Design an inspection robot's open hull for spray and puddles, 120 a year. From the robot's middle at ground level it spans x = ±140, y = ±195 and z = 23 (flush below) to 100, under a gasketed deck. Four wheel drives sit at y = ±130, z = 54: spigot 35, four M4 on a 48 circle, a 3 mm dowel 24 above the axis; each may bring 412 N, 21.5 outside the wall. End housings (the nose at -y, which is the front, and the tail at +y) take M4 screws at (x, z) = (±117, 84), (±117, 52), (±58, 48) and 5 mm pins at (±117, 68). Deck supports take M3 screws from below at (±52, ±87) and (±50, ±181), and a heat spreader at (96, -74) and (96, -26); a battery bridge needs M4 studs at (±53, ±30), and the boards 30 M3 standoffs, closed toward the road. The side walls take countersunk M3 screws into the deck's rails at (y, z) = (±77, 89) and M5 studs at (±45, 36.5). Cross webs (y = ±100.25) and side channels (the pods) are welded on by 12 mm tabs, the webs' at x = ±90 and the channels' at (y, z) = (±65.75, 70). Gauge, lidar and button hang over the front wall, within x = ±108 and down to z = 70. Cables pass to both ends.

Flat walls full of holes, 120 times a year, suit laser-cut and folded sheet: no tool, and most holes are cut in the flat. I choose 5052-H32, 2.5 mm thick, because it bends and welds well; the inside bend radius is also 2.5.

The floor and four upturned walls come from one blank. Small reliefs part the bends at the corners, which are then welded and sealed. The drives' holes are 35.3 wide, so the wall only clears the spigot and the drive's own parts align themselves.

The front wall is cut down to z = 54 over a width of 218, which clears gauge, lidar and button and opens a broad way for cables. The rear wall keeps two 30 mm grommet holes and a 44 x 22 window for plugs. Screws from below sit in 90° countersinks 1.7 deep, which fit within the sheet and leave the underside flush. Slots take the tabs of webs and channels, and are welded shut.

The part in FreeCAD (millimetres):

```python
"""Tub. The four corner seams and the tabs' slots are welded shut; they are drawn as the brake leaves them"""

import math
import FreeCAD as App
import Part
from FreeCAD import Vector

SIDES = (-1, 1)
CLEAR = {2: 2.4, 3: 3.4, 4: 4.5, 5: 5.5}  # clearance holes, ISO 273
CLINCH_HOLE = {3: 4.2, 4: 5.4, 5: 6.4}
SINK = {2: 4.6, 3: 6.8}  # countersinks, ISO 10642


def four(x, y):
    return [(i * x, j * y) for i in SIDES for j in SIDES]


def both(*spots):
    """The spots and their mirror images across the robot's middle plane."""
    return [(side * x, y) for x, y in spots for side in SIDES]


WHEEL_D = 108
AXLE_Y = 130
AXLE_Z = WHEEL_D / 2
DECK_Z, DECK_T = 104, 2
DECK_UNDER = DECK_Z - DECK_T
WING_Y = 68
GASKET_SEAT = 2
PILLARS = four(52, 87)
POSTS = four(50, 181)
DECK_SCREWS = both((77, 89))  # y and z in each side wall, between tyre and pod; countersunk, so that they leave the rail no play
SHEET = 2.5  # thickness of tub, pods and cross members, and inside bend radius of tub and pods
TUB_X, TUB_Y, TUB_TOP = 140, 195, DECK_UNDER - GASKET_SEAT
TUB_Z = 23  # the tyres sink by up to 2, and it still clears a 20 mm obstacle; every head in the underside is flush
TUB_RELIEF, TUB_CORNER_GAP = 1.5, 0.3
TUB_NOTCH_X, TUB_NOTCH_Z = 109, 54  # the way into the nose, and the room under the button
POD_INSET = 1
POD_TAB_Z, POD_TAB_L, POD_TAB_PLAY = 70, 12, 0.2  # a tab on each of its walls enters a slot in the tub
SIDE_STUD_Y = 45
SIDE_STUD_Z = 36.5
END_SCREWS = both((117, 84), (117, 52), (58, 48))  # x and z, each 20 or more from the side wall and above the standoffs
END_PINS = both((117, 68))
END_PIN_HOLE = 5.5
GROMMETS = both((86.5, 56))  # x and z
PLUG_WINDOW = (44, 22, 5)  # in the rear wall, for the line camera's plugs
GROMMET_HOLE = 30
CROSS_Y = 99
CROSS_TAB_X, CROSS_TAB_L, CROSS_TAB_PLAY = 90, 12, 0.2  # two tabs enter slots in the floor
TAIL_Z = TUB_Z
PLATE_TOP = TAIL_Z + SHEET
LINE_CAMERA = (44, 36, 29)
MOUNT_T = 8
OPTIC_Z = PLATE_TOP + MOUNT_T + LINE_CAMERA[2] / 2
SPIGOT_D = 35
DRIVE_PCD = 48
DRIVE_DOWEL = (DRIVE_PCD / 2, 0)
DRIVE_HOLES = four(DRIVE_PCD / 2 * math.cos(math.radians(45)), DRIVE_PCD / 2 * math.sin(math.radians(45)))
BRIDGE_STUDS = four(53, 30)
POWER_AT = (-96, 0)
POWER_HOLES = four(31, 71) + both((31, 0))
DRIVER_Y = 168
DRIVER_HOLES = four(81, 14.5) + four(36, 14.5)
PROCESSOR_AT = (96, -50)
PROCESSOR_HOLES = four(31, 39)
RADIO_AT = (96, 72)
RADIO_HOLES = four(31, 17)
SPREADER_HOLES = [(0, -24), (0, 24)]
FLOOR_STANDOFFS = [(at[0] + x, at[1] + y) for at, holes in ((POWER_AT, POWER_HOLES), (PROCESSOR_AT, PROCESSOR_HOLES), (RADIO_AT, RADIO_HOLES)) for x, y in holes]
DRIVER_STANDOFFS = [(x, end * DRIVER_Y + y) for end in SIDES for x, y in DRIVER_HOLES]
SPREADER_SCREWS = [(PROCESSOR_AT[0] + x, PROCESSOR_AT[1] + y) for x, y in SPREADER_HOLES]
FLOOR_SCREWS = PILLARS + POSTS + SPREADER_SCREWS


def bend_section(t):
    """A right-angled bend of inside radius t. It starts at the origin, on the sheet's outer face, and turns from +x to +y."""
    c = math.sqrt(0.5)
    start, end = Vector(0, 0, 0), Vector(2 * t, 2 * t, 0)
    inner_end, inner_start = Vector(t, 2 * t, 0), Vector(0, t, 0)
    edges = [
        Part.Arc(start, Vector(2 * t * c, 2 * t * (1 - c), 0), end).toShape(),
        Part.LineSegment(end, inner_end).toShape(),
        Part.Arc(inner_end, Vector(t * c, t * (2 - c), 0), inner_start).toShape(),
        Part.LineSegment(inner_start, start).toShape(),
    ]
    return Part.Face(Part.Wire(edges))


def bend(half_length):
    """A bend along z, centred on the origin."""
    section = bend_section(SHEET).translated(Vector(0, 0, -half_length))
    return section.extrude(Vector(0, 0, 2 * half_length))


def facing(origin, x, y):
    """The placement at origin that turns the x and y axes to x and y."""
    x, y = Vector(*x), Vector(*y)
    return App.Placement(Vector(*origin), App.Rotation(x, y, x.cross(y)))


def across(y):
    """The upright plane at y, with sketch axes x and z; it looks forward."""
    return facing((0, y, 0), (1, 0, 0), (0, 0, 1))


def mirrored(*half):
    """The corners of a symmetric outline, from those of its right half."""
    return [*half, *[(-x, y) for x, y in reversed(half)]]


def plate(corners):
    """A sheet that lies on the XY plane."""
    points = [Vector(x, y, 0) for x, y in corners]
    return Part.Face(Part.makePolygon(points + points[:1])).extrude(Vector(0, 0, SHEET))


def round_holes(diameter, spots):
    return [Part.makeCylinder(diameter / 2, SHEET, Vector(x, y, 0)) for x, y in spots]


def slots(length, width, spots):
    return [Part.makeBox(length, width, SHEET, Vector(x - length / 2, y - width / 2, 0)) for x, y in spots]


def window(length, width, radius, spot):
    """A rectangular opening with rounded corners, centred on the spot."""
    box = slots(length, width, [spot])[0]
    return box.makeFillet(radius, [e for e in box.Edges if e.BoundBox.ZLength > SHEET / 2])


def sunk_holes(spots, from_top=False):
    """The room of M3 countersunk screws that go up, or down from the top, through a sheet whose underside lies at z = 0."""
    cone = (SINK[3] - CLEAR[3]) / 2
    hole = Part.makeCone(SINK[3] / 2, CLEAR[3] / 2, cone)
    hole = hole.fuse(Part.makeCylinder(CLEAR[3] / 2, SHEET - cone, Vector(0, 0, cone)))
    if from_top:
        hole.rotate(Vector(0, 0, SHEET / 2), Vector(1, 0, 0), 180)
    return [hole.translated(Vector(x, y, 0)) for x, y in spots]


flat_x, flat_y, wall_z = TUB_X - 2 * SHEET, TUB_Y - 2 * SHEET, TUB_Z + 2 * SHEET

floor = plate(mirrored((flat_x, -flat_y), (flat_x, flat_y)))
floor = floor.cut(
    round_holes(CLINCH_HOLE[3], FLOOR_STANDOFFS + DRIVER_STANDOFFS)
    + round_holes(4, BRIDGE_STUDS)
    + slots(CROSS_TAB_L + 2 * CROSS_TAB_PLAY, SHEET + 2 * CROSS_TAB_PLAY, four(CROSS_TAB_X, CROSS_Y + SHEET / 2))
    + sunk_holes(FLOOR_SCREWS)
)
parts = [floor.translated(Vector(0, 0, TUB_Z))]

# side walls, which carry the drives
axles = both((AXLE_Y, AXLE_Z))
side_wall = plate(mirrored((flat_y, wall_z), (flat_y, wall_z + TUB_RELIEF), (TUB_Y, wall_z + TUB_RELIEF), (TUB_Y, TUB_TOP)))
side_wall = side_wall.cut(
    round_holes(SPIGOT_D + 0.3, axles)
    + round_holes(CLEAR[4], [(y + u, z + v) for y, z in axles for u, v in DRIVE_HOLES])
    + round_holes(CLEAR[3], [(y + DRIVE_DOWEL[1], z + DRIVE_DOWEL[0]) for y, z in axles])
    + slots(SHEET + 2 * POD_TAB_PLAY, POD_TAB_L + 2 * POD_TAB_PLAY, both((WING_Y - POD_INSET - SHEET / 2, POD_TAB_Z)))
    + round_holes(CLINCH_HOLE[5], both((SIDE_STUD_Y, SIDE_STUD_Z)))
    + sunk_holes(DECK_SCREWS, from_top=True)
)
for side in SIDES:
    at = facing((side * flat_x, 0, TUB_Z), (side, 0, 0), (0, 0, 1))
    parts.append(bend(flat_y).transformed(at.toMatrix()))
    at = facing((side * (TUB_X - SHEET), 0, 0), (0, side, 0), (0, 0, 1))
    parts.append(side_wall.transformed(at.toMatrix()))

wide = TUB_X - SHEET - TUB_CORNER_GAP
for end in SIDES:  # end walls, which carry nose and tail
    at = facing((0, end * flat_y, TUB_Z), (0, end, 0), (0, 0, 1))
    parts.append(bend(flat_x).transformed(at.toMatrix()))
    end_wall = plate(mirrored((flat_x, wall_z), (flat_x, wall_z + TUB_RELIEF), (wide, wall_z + TUB_RELIEF), (wide, TUB_TOP)))
    holes = round_holes(CLEAR[4], END_SCREWS) + round_holes(END_PIN_HOLE, END_PINS)
    if end < 0:
        holes.append(window(2 * TUB_NOTCH_X, TUB_TOP, 8, (0, TUB_NOTCH_Z + TUB_TOP / 2)))
    else:
        holes += round_holes(GROMMET_HOLE, GROMMETS)
        holes.append(window(*PLUG_WINDOW, (0, OPTIC_Z)))
    at = across(end * TUB_Y + (SHEET if end < 0 else 0))
    parts.append(end_wall.cut(holes).transformed(at.toMatrix()))

result = parts[0].multiFuse(parts[1:]).removeSplitter()
Part.show(result)
```
